When a fork tips a pack of solar panels back, the pack lies on four parallel rails. This is the outermost one on each side. Measure along the rail from its foot.
- The foot stands on a hollow beam 80 deep, and is welded to it.
- Two ties, 80 deep and 50 wide, meet its inner side at 750 and 1,490.
- A rubber pad 40 wide is glued along its front. All four pads must lie in one plane, and the main rails are 80 deep from the same rear plane.
- The backrest is 1,515 high.
- The pack weighs 15 kN and lies between 69 and 1,195. If it rocks, the two outer rails carry all of it.
- Its outer side may not pass 30 beyond the pad's middle, just outside the pallet's end.
- Need: 120 a year.

Depth comes first: 80 mm, like the main rails, puts the pads in one plane and matches the beam under the foot. A width of 50 carries the 40 mm pad and stays 25 from its middle.

In the rocking case this rail takes 7.5 kN over 1,126 mm, or 6.7 N/mm. Even if the lower tie gave no support, the 1,490 mm span would see only 1.7 kN m. Hollow section 50 x 80 x 3 has a modulus of about 15,300 mm³, so the stress stays below 115 MPa. The 3 mm wall is therefore ample in S355, and it keeps weight off the tipping rams.

The rail is one sawn length of 1,515 with square ends. It needs no holes, since everything on it is welded or glued. An open upper end would let rain in while the fork stands upright, and the welded foot would keep it there to rust the wall from inside. A 3 mm plate of 43 x 73, with its corners rounded to 3, is therefore set flush into the upper end and welded all round. The weld fills the gap of 0.5 at each edge.

The part in CadQuery (millimetres):

```python
"""Outer rail. x runs up along it from its foot at x = -600; the pad's side is z = 180."""

import cadquery as cq

BACK_X = (-600, 915)
BACK_Z = (100, 180)


def bar(width, height, r, a, b):
    return (
        cq.Workplane("YZ", origin=(a, 0, sum(BACK_Z) / 2))
        .rect(width, height)
        .extrude(b - a)
        .edges("|X")
        .fillet(r)
    )


def box_tube(width, height, wall, a, b, plate):
    """A hollow section to EN 10219."""
    bore = bar(width - 2 * wall, height - 2 * wall, wall, a, b - plate)
    return bar(width, height, 2 * wall, a, b).cut(bore)


result = box_tube(
    50,
    BACK_Z[1] - BACK_Z[0],
    3,
    *BACK_X,
    plate=3,  # the plate that keeps rain out, 43 x 73, with the weld round it
)
```
